- End contact for one AAA cell in a toy's battery bay; two per toy, 400,000 a year
- Datum: cell axis and the bay's end wall, mm
- Slot against that wall: 7 wide, 0.45 deep, open below, closed 3.3 over the axis
- Plastic lips in front of the slot: front face 1.45 from the wall, opening 5.6 wide
- A way 3.4 wide and 1 deep leads up along the wall and out of the bay's roof, 6.4 over the axis
- The cell's plus pip is at least 0.8 long; a cell put in backwards must not connect
- On one of the two, a coil spring 3.8 across in 0.3 wire is soldered in the middle
- A 28 AWG wire is soldered on above the roof
- 0.4 A running, 1.4 A for moments
- Must not drop out when cells are changed

At 400,000 a year this is a stamping from 0.3 mm steel strip, nickel plated so that it takes solder and doesn't rust at the contact point.

The plate is 6.8 mm wide and slides up into its slot. A dimple 0.65 mm high brings the contact point to 0.95 mm from the wall, which is 0.5 mm behind the lips. A pip of 0.8 mm reaches it. The flat end of a reversed cell rests on the lips and doesn't. The dimple's foot is 3.1 mm across, so it also centres the spring, which is 3.2 mm inside.

A tag 3 mm wide goes up through the roof. It is bent over by 55° once the plate is home, and that locks the contact in without glue or a rivet. The tag has a 1 mm hole for the wire. The hole stands 1.7 mm above the roof, to keep the soldering heat off the plastic.

The model, in CadQuery:

```python
"""Terminal. The origin is on the cell's axis at the bay's end wall, with y up and z toward the cell.

CELL_Z, CONTACT_LOW, CONTACT_HIGH and TAG_Z are heights from a level 10.5 over that axis.
"""

import math
import cadquery as cq

SEAM = 0.1  # play at each side of the plate in its slot


def polar(origin, length, angle):
    return origin[0] + length * math.cos(math.radians(angle)), origin[1] + length * math.sin(math.radians(angle))


CELL_Z = -10.5
BAY_R = 5.4
BAY_WALL = 1
CONTACT_THICK = 0.3
CONTACT_WIDE = 7
CONTACT_LOW = -13.2
CONTACT_HIGH = -7.2
DIMPLE_D, DIMPLE_HIGH = 1.8, 0.65  # 0.5 behind the slots' lips: the shortest pip (0.8) reaches it, a reversed cell does not
TAG_WIDE, TAG_WAY = 3, 1
SOLDER_TAG = (55, 5)
TAG_HOLE, TAG_HOLE_AT = 1, 3.7  # the hole stands 1.7 over the bay's roof
TAG_Z = CELL_Z + BAY_R + BAY_WALL  # the bay's roof


def both(points):
    """A symmetrical outline from its half at +x."""
    return points + [(-p[0], *p[1:]) for p in points[::-1] if p[0]]


def tag_corner(angle):
    """How far from the cell's axis a tag turns, so that it bears on the edge of its way through the roof."""
    turn = math.radians(angle)
    return TAG_Z - CELL_Z - (TAG_WAY - CONTACT_THICK) / math.tan(turn) + CONTACT_THICK / 2 * math.tan(turn / 2)


def on_tag(angle, along):
    """A place on the bent tag: its height over the cell's axis, and its distance from the contact's back."""
    return polar((tag_corner(angle), CONTACT_THICK / 2), along, angle)


def contact_outline(places, top):
    """A contact for the cells at these places, with its tag as far as top."""
    half, low, high = max(places) + CONTACT_WIDE / 2 - SEAM, CONTACT_LOW - CELL_Z, CONTACT_HIGH - CELL_Z
    return both([(half, low), (half, high - 0.4), (half - 0.4, high), (TAG_WIDE / 2, high), (TAG_WIDE / 2, top)])


places = [0]
tag = SOLDER_TAG

t, (angle, long) = CONTACT_THICK, tag
root = tag_corner(angle) - 1

plate = cq.Workplane("XY").polyline(contact_outline(places, root + t)).close().extrude(t)
dimples = (
    cq.Workplane("XY")
    .pushPoints([(x, 0) for x in places])
    .eachpoint(cq.Solid.makeCone(DIMPLE_D / 2 + DIMPLE_HIGH, DIMPLE_D / 2, DIMPLE_HIGH))
)
plate = plate.union(dimples.translate((0, 0, t))).cut(dimples)

# the tag, with its bend rounded to t inside and 2 * t outside
miter = t / 2 * math.tan(math.radians(angle / 2))
outside, inside = tag_corner(angle) + miter, tag_corner(angle) - miter
end = on_tag(angle, long)
bent_tag = (
    cq.Workplane("YZ")
    .polyline([
        (root, 0),
        (outside, 0),
        polar(end, t / 2, angle - 90),
        polar(end, t / 2, angle + 90),
        (inside, t),
        (root, t),
    ])
    .close()
    .extrude(TAG_WIDE / 2, both=True)
    .edges(cq.selectors.NearestToPointSelector((0, outside, 0)))
    .fillet(2 * t)
    .edges(cq.selectors.NearestToPointSelector((0, inside, t)))
    .fillet(t)
)
tag_hole = (
    cq.Workplane("XY", origin=(0, *on_tag(angle, TAG_HOLE_AT)))
    .transformed(rotate=(angle, 0, 0))
    .circle(TAG_HOLE / 2)
    .extrude(2 * t, both=True)
)

result = plate.union(bent_tag).cut(tag_hole)
```
